This trim closes the nose of a small robot car under its body and holds the camera. Measure x forward from the car's middle, y sideways, z from the floor. The board lies at z 26.5 to 28.1; its front edge, x 80.3, is 35 wide, then slants back to (69, ±33). A ribbon connector 17.5 wide stands on that edge.

The 1.6 mm body wall ends at z 27, with its nose at x 87.7, a camera pod to 89.4, flanks at y ±41 and 45° corners 10.3 deep. Ribs leave a pocket in each corner beyond x 75.9, y 29.9. Tyres reach x 71; arches end at x 73.8, y ±50.4. The camera, 8.5 square and 4.7 deep with a 7.2 barrel, has its back at x 83.5 and centre at z 29.65, between body ribs at y ±6 to ±7. It goes in from above. Bumps reach 23 N, and the tool has no slides.

Smoked polycarbonate takes the knocks, and injection moulding forms trim, grips and camera seat in one piece. The trim stands 1.9 mm outside the body, and 0.6 mm outside the middle of the pod, so it meets a chair leg first.

Lips 1.3 mm thick lap 2 mm over the board. Two 4 mm jaws reach under its slanted edges and squeeze it by 0.1 mm with small ribs; their roots stop on the board's edge. Windows 4.8 mm wide in the lips let the tool form the jaws from above. The front lip is left out over 24.8 mm for the ribbon connector. Hollow plugs rise into the body's corner pockets with 0.2 mm play.

The cradle has 0.15 mm play beside and behind the camera and an open slot for the barrel, so the camera drops in from above. Four ribs grip only near the top, where the walls can give. Two posts stand 0.2 mm outside the body's ribs and guide them. The ears end 1.5 mm from the tyres.

Each rib's grip stands 0.3 mm out from the wall, and from above alone a tool without slides cannot free it. So the cradle's floor has a window under each rib, against the pocket's wall, through which the tool's lower half reaches up to the grip at z 31.5. The window's form is 1 mm square there and widens downward by 3° a side, so that the tool's halves close on each other without rubbing. The side ribs stand at x 86.7, where their windows clear the trim's front skirt by 0.3 mm. The cradle's front face starts at x 89.45, 0.03 mm behind the edge of the ledge under it; at x 89.65 it would overhang that edge by 0.17 mm and lock in the tool.

The part in CadQuery (millimetres):

```python
"""Front bumper."""

from math import radians, tan
import cadquery as cq

SIDES = (1, -1)  # left, right
DRAFT, RIB_DRAFT, ROOT_R = 2, 0.5, 0.5
CRUSH = 0.1
CRUSH_R = 0.3
WHEELBASE = 99
TYRE_D = 43
AXLE_X, AXLE_Z = WHEELBASE / 2, TYRE_D / 2
MOTOR_H = 10
BOARD_T, BOARD_Y, BOARD_FRONT, BOARD_REAR = 1.6, 33, 80.3, -79.1
BOARD_Z = AXLE_Z + MOTOR_H / 2
BOARD_TOP = BOARD_Z + BOARD_T
BOARD_FRONT_CUT = [(BOARD_FRONT, 17.5), (69, BOARD_Y)]
BOARD_REAR_CUT = [(-68, BOARD_Y), (BOARD_REAR, 22)]
WALL = 1.6
RIM_Z = 27
NOSE_X = 87.7
BODY_Y = 41
FRONT_CORNER = 10.3
ARCH_FOOT = 24.3
POD_BACK, POD_FRONT, POD_X = (14.8, 39, 4.2), (11.1, 35.4, 2.2), 89.4  # half width, top, corner
RIB = 1
FRONT_POCKET = (75.4, 29.4)
GUIDE_X = (83.2, 86.4)
GUIDE_Y = (7.2, 9.2)
GUIDE_Z = 31.5
TRIM_OUT, TRIM_Z, TRIM_CREASE_Z, TRIM_BEVEL, TRIM_GAP = 1.9, 17.4, 25, 40, 0.35
TRIM_EAR_Y, TRIM_EAR_Z, TRIM_EAR_X, TRIM_TAB = 50.7, 23.6, 23, (69.6, 36.5)  # the ears end so far from an axle
LIP_T, LIP_LAP, LIP_GATE_Y, PLUG_Z, PLUG_WALL, PLUG_PLAY, PLUG_LEAD_IN = 1.3, 2, 12.4, 33, 1.2, 0.2, 0.5  # laps and fits
LIP_TOP = BOARD_TOP + LIP_T
JAW_W, JAW_WINDOW = 4, 4.8
CAMERA_W = 8.5
CAMERA_X = 83.5
CAMERA_L = 4.7
LENS_D = 7.2
LENS_Z, CRADLE_Y, CRADLE_Z, CRADLE_PLAY = 29.65, 5.7, 23.6, 0.15
CRADLE_TOP = LENS_Z + CAMERA_W / 2
CRADLE_GRIP_L, CRADLE_WINDOW = 2, 1


def slope(degrees):
    return tan(radians(degrees))


def both_sides(half):
    """A whole outline from the corners of its left half, listed from the front."""
    return half + [(x, -y) for x, y in reversed(half)]


def block(x0, x1, y0, y1, z0, z1, draft=0.0):
    """A block with these sides at z0, which leans in by the draft toward z1."""
    return prism([(x0, y0), (x1, y0), (x1, y1), (x0, y1)], z0, z1, draft)


def prism(corners, z0, z1, draft=0.0, inset=0.0):
    """An outline at z0, drawn in by inset, which leans in by the draft toward z1."""
    return (
        cq.Workplane("XY", origin=(0, 0, z0))
        .polyline(drawn_in(corners, inset)).close()
        .workplane(offset=z1 - z0)
        .polyline(drawn_in(corners, inset + abs(z1 - z0) * slope(draft))).close()
        .loft(ruled=True)
    )


def drawn_in(corners, by):
    """The corners of an outline whose sides are all moved inward by so much."""
    points = [cq.Vector(*c) for c in corners]
    turn = 1 if sum(a.cross(b).z for a, b in zip(points, points[1:] + points[:1])) > 0 else -1
    inward = [cq.Vector(0, 0, turn).cross(b - a).normalized() for a, b in zip(points, points[1:] + points[:1])]
    moved = [p + (m + n) * (by / (1 + m.dot(n))) for p, m, n in zip(points, inward[-1:] + inward, inward)]
    return [(p.x, p.y) for p in moved][::turn]


def crush_rib(length):
    """A thin round rib along z, with its lead-in at z = 0; it flattens when the fit is pressed."""
    return (
        cq.Workplane("XZ")
        .polyline([(0, 0), (0.1, 0), (CRUSH_R, 0.6), (CRUSH_R, length), (0, length)]).close()
        .revolve(360, (0, 0), (0, 1))
    )


BOARD_BLANK = both_sides(BOARD_FRONT_CUT + BOARD_REAR_CUT)


def board_relief():
    """The room for the board's edge under the lips of the trim."""
    return prism(BOARD_BLANK, BOARD_TOP, TRIM_CREASE_Z - 1, -3, -TRIM_GAP)


def trim(outline, keep, ear_root, lap=LIP_LAP):
    """The trim's main form: a bevelled plate under the shell's rim, a skirt that rises to the ears, a lip over the board."""
    inside = (
        prism(outline, TRIM_CREASE_Z, TRIM_Z - 1, -RIB_DRAFT, WALL + 0.1)
        .intersect(block(-100, 100, WALL - TRIM_EAR_Y, TRIM_EAR_Y - WALL, TRIM_CREASE_Z, TRIM_Z - 1, -DRAFT))
        .faces(">Z").edges().fillet(ROOT_R)
    )
    rise = (TRIM_EAR_Z - TRIM_Z) / (TRIM_EAR_Y - ear_root)
    above_ears = (
        cq.Workplane("YZ")
        .polyline([(y, TRIM_Z + (abs(y) - ear_root) * rise) for y in (-70, 0, 70)]).close()
        .extrude(100, both=True)
    )
    return (
        prism(outline, TRIM_CREASE_Z, RIM_Z, TRIM_BEVEL)
        .union(prism(outline, TRIM_CREASE_Z, TRIM_Z, DRAFT))
        .cut(inside)
        .intersect(above_ears)
        .union(prism(BOARD_BLANK, RIM_Z, LIP_TOP, DRAFT, -TRIM_GAP - LIP_T))
        .cut(board_relief())
        .cut(prism(BOARD_BLANK, BOARD_TOP, PLUG_Z, -DRAFT, lap))
        .intersect(prism(keep, TRIM_CREASE_Z, PLUG_Z, 1).union(prism(keep, TRIM_CREASE_Z, TRIM_Z - 1, 1)))
    )


def jaw_places(end):
    """The middles of the board's two slanted edges at one end; x points outward."""
    (x0, y0), (x1, y1) = BOARD_FRONT_CUT if end > 0 else BOARD_REAR_CUT
    return [
        cq.Location(cq.Plane(((x0 + x1) / 2, s * (y0 + y1) / 2, 0), (y1 - y0, s * (x0 - x1), 0), (0, 0, 1)))
        for s in SIDES
    ]


def jaw_window():
    """The gap in a bumper's lip through which the mould forms a jaw."""
    return block(-LIP_LAP - 1, 0, -JAW_WINDOW / 2, JAW_WINDOW / 2, TRIM_CREASE_Z, PLUG_Z, -3)


def jaw():
    """It reaches under the board and squeezes it against the lip with two crush ribs; its root stops on the board's edge."""
    top = BOARD_Z - CRUSH
    body = (
        cq.Workplane("XZ")
        .polyline([
            (-LIP_LAP, TRIM_CREASE_Z), (1, TRIM_CREASE_Z), (1, LIP_TOP), (0.1, LIP_TOP),
            (0, top), (0.7 - LIP_LAP, top), (0.05 - LIP_LAP, top - 0.4),
        ]).close()
        .extrude(JAW_W, both=True)
        .intersect(block(-2 * LIP_LAP, 2 * LIP_LAP, -JAW_W / 2, JAW_W / 2, TRIM_CREASE_Z, LIP_TOP, DRAFT))
    )
    rib = crush_rib(LIP_LAP).rotate((0, 0, 0), (0, 1, 0), 90)
    for s in SIDES:
        body = body.union(rib.translate((0.5 - LIP_LAP, s * JAW_W / 4, BOARD_Z + CRUSH - CRUSH_R)))
    return body


def trim_plug(corners, draft):
    """A plug that goes up into a pocket of the shell, with its lead-in."""
    return prism(corners, RIM_Z, PLUG_Z, draft).faces(">Z").edges().chamfer(PLUG_LEAD_IN)


def bumper(end, face, corner):
    """The trim of the nose (end = 1) or the tail (-1), for a body that ends at face with this corner."""
    x, y, ear = abs(face) + TRIM_OUT, BODY_Y + TRIM_OUT, AXLE_X + ARCH_FOOT + TRIM_OUT + 0.5
    y0 = BODY_Y - corner + TRIM_OUT * slope(22.5)
    turn = [(x - (y - y0), y), (ear, y)] if x - (y - y0) > ear else [(ear, y0 + x - ear)]
    outline = [(x, y0), *turn, (ear, 60), (AXLE_X, 60)]
    tab_x, tab_y = TRIM_TAB
    keep = [(100, TRIM_EAR_Y), (AXLE_X + TRIM_EAR_X, TRIM_EAR_Y), (AXLE_X + TRIM_EAR_X, tab_y), (tab_x, tab_y)]
    body = trim(*(both_sides([(end * u, v) for u, v in half]) for half in (outline, keep)), turn[-1][1])
    for place in jaw_places(end):
        body = body.cut(cq.Workplane(obj=jaw_window().val().moved(place)))
        body = body.union(cq.Workplane(obj=jaw().val().moved(place)))
    return body


def plug_hollow(corners):
    return prism(corners, TRIM_CREASE_Z, PLUG_Z - PLUG_WALL, DRAFT, PLUG_WALL - 0.1)


x, y = (v + RIB / 2 + PLUG_PLAY for v in FRONT_POCKET)
leg = NOSE_X + BODY_Y - FRONT_CORNER - (WALL + PLUG_PLAY) * 2 ** 0.5 - x - y
part = bumper(1, NOSE_X, FRONT_CORNER)
part = part.cut(block(BOARD_FRONT - 5, CAMERA_X, -LIP_GATE_Y, LIP_GATE_Y, RIM_Z, PLUG_Z, -DRAFT))
for s in SIDES:
    part = part.union(trim_plug([(x, s * y), (x + leg - 1.2, s * y), (x + leg - 1.2, s * (y + 1.2)), (x + 1.2, s * (y + leg - 1.2)), (x, s * (y + leg - 1.2))], DRAFT))
    part = part.cut(plug_hollow([(x, s * y), (x + leg, s * y), (x, s * (y + leg))]))

# Ledge under the shell's pod, posts that guide the walls of its channel, and the cradle that the camera is pressed into
part = part.union(prism(both_sides([(POD_X + 0.15, POD_FRONT[0] + 0.3), (NOSE_X - 0.7, POD_BACK[0] + 0.5)]), TRIM_CREASE_Z, RIM_Z, DRAFT))
for s in SIDES:
    part = part.union(block(*GUIDE_X, *(s * v for v in GUIDE_Y), RIM_Z, GUIDE_Z, DRAFT))
part = (
    part
    .union(block(CAMERA_X - 1.45, POD_X + 0.05, -CRADLE_Y, CRADLE_Y, RIM_Z, CRADLE_TOP, RIB_DRAFT))
    .union(block(CAMERA_X - 2, POD_X + 0.6, -CRADLE_Y - 1, CRADLE_Y + 1, TRIM_CREASE_Z, CRADLE_Z, DRAFT))
    .cut(block(CAMERA_X - CRADLE_PLAY, CAMERA_X + CAMERA_L, -CAMERA_W / 2 - CRADLE_PLAY, CAMERA_W / 2 + CRADLE_PLAY, CRADLE_TOP - CAMERA_W, CRADLE_TOP + 1, -RIB_DRAFT))
)
lens_r = LENS_D / 2 + 2 * CRADLE_PLAY
lens_slot = (
    cq.Workplane("YZ", origin=(CAMERA_X + CAMERA_L - 1, 0, LENS_Z))
    .moveTo(-lens_r, 0)
    .threePointArc((0, -lens_r), (lens_r, 0))
    .lineTo(lens_r + 6 * slope(1), 6)
    .lineTo(-lens_r - 6 * slope(1), 6)
    .close()
    .extrude(4)
)
part = part.cut(lens_slot)

# Two ribs centre the camera, and two press it against the cradle's front. They grip at the top, where the walls give
crest = CRUSH_R - CRUSH
ribs = [(CAMERA_X + CAMERA_L - 1.5, CAMERA_W / 2 + crest), (CAMERA_X - crest, CAMERA_W / 2 - 1)]
camera_rib = crush_rib(CAMERA_W).rotate((0, 0, 0), (1, 0, 0), 180)
for x, y in ribs:
    for s in SIDES:
        part = part.union(camera_rib.translate((x, s * y, CRADLE_TOP - 0.4)))

# Windows in the floor, through which the mould's lower half ends the ribs below their grip; they reach 0.05 into the wall there
half = CRADLE_WINDOW / 2
windows = [(ribs[0][0], ribs[0][1] + 0.05 - half), (ribs[1][0] - 0.05 + half, ribs[1][1])]
for x, y in windows:
    for s in SIDES:
        part = part.cut(block(x - half, x + half, s * y - half, s * y + half, CRADLE_TOP - 0.4 - CRADLE_GRIP_L, CRADLE_Z - 1, -3))

result = part
```
